An indoor 100 A switch grips its blades and fuses between pairs of upright copper wings, which lose pressure when hot. This part keeps each pair pressed together. Sizes in mm from the middle of the wings, on the contact's seat.

- Wings: 18 long; 6 across the outside at switch blades, 6.18 at fuses; flat from 16.5 to 30.5 above the seat.
- Squeeze: about 24 N.
- It is pushed on from one end of the wings and stays on by itself.
- At that end a fuse blade 3.18 thick reaches 12.5 from the middle, and a lug stands at 15.5.
- Three contacts have a loose cross pin, 3 diameter and 6 long, 26.5 above the seat. It must not fall out.
- Room across the wings: 13.
- Twelve per switch, 36,000 a year.

A hairpin of spring steel suits this: steel keeps its force at temperatures where copper relaxes, and the shape grips both wings without a fastener. It is blanked from 0.8 mm strip, 10 mm wide, and formed tighter than it sits. Zinc flake protects it without the hydrogen that plating can bring into hard steel.

Free, the tips stand 3.6 mm apart, against 6 mm over the wings. Each leg opens by 5° toward the bow. Spread over the wings it still opens by 1.2 to 1.5°, so the pressure comes at the tips, 1 mm inside the wings' end.

Tips that stood 5.8 mm apart would be far too slack: opening by 0.2 mm gives only about 2 N. Lever² summed along one leg and half the bow is 4,580 mm³, so moving each tip by 1.2 mm at the switch blades takes 1.2 x (206,000 x 10 x 0.8³ / 12) / 4,580 = 23 N. At the fuses each tip moves by 1.29 mm, which takes 25 N. The tips have to be held apart with pliers while it is pushed on.

The bow has to fit between fuse blade and lug. With the hairpin spread over the wings, it clears the blade's corners inside by about 0.7 mm; outside, it ends 14.5 mm from the middle, 1 mm short of the lug.

At the bow, 25 N x 22 mm / (10 x 0.8² / 6) gives about 515 MPa, which hardened spring steel takes. With the legs placed 19 to 29 mm above the seat, they also cover the cross pin's ends.

CAD program (OpenSCAD, mm):

```openscad
// Contact spring, in its free shape. Steel hairpin whose tips squeeze a pair of wings with about 24 N. A lug may stand behind its bow.
// Z = 0 is the strip's lower edge, 19 mm above the contact's seat.

$fn = 96;

BAR_T = 3;
CLIP_T = 1.5;
CLIP_L = 18;
HAIRPIN_T = 0.8;
HAIRPIN_W = 10;
HAIRPIN_TAPER = 5;     // the wings take up most of it
HAIRPIN_SPREAD = 2.4;  // how far the wings force the tips apart

function polar(length, angle) = length * [cos(angle), sin(angle)];

tip = [(BAR_T + 2 * CLIP_T - HAIRPIN_SPREAD + HAIRPIN_T) / 2, -CLIP_L / 2 + 1];
knee = tip + polar(CLIP_L, 90 - HAIRPIN_TAPER);

// The bow runs on tangentially from both legs.
bow_r = knee.x / cos(HAIRPIN_TAPER);
bow_y = knee.y + bow_r * sin(HAIRPIN_TAPER);
bow_steps = $fn / 2;

// One face of the strip from tip to tip, at a distance outward from its centre line
function side(distance) =
    let (end = tip + polar(distance, -HAIRPIN_TAPER))
    concat(
        [end],
        [for (i = [0 : bow_steps])
            [0, bow_y] + polar(bow_r + distance,
                               -HAIRPIN_TAPER + i * (180 + 2 * HAIRPIN_TAPER) / bow_steps)],
        [[-end.x, end.y]]
    );

function reversed(points) = [for (i = [len(points) - 1 : -1 : 0]) points[i]];

module spring() {
    linear_extrude(height = HAIRPIN_W)
        polygon(concat(side(HAIRPIN_T / 2), reversed(side(-HAIRPIN_T / 2))));
}

spring();
```
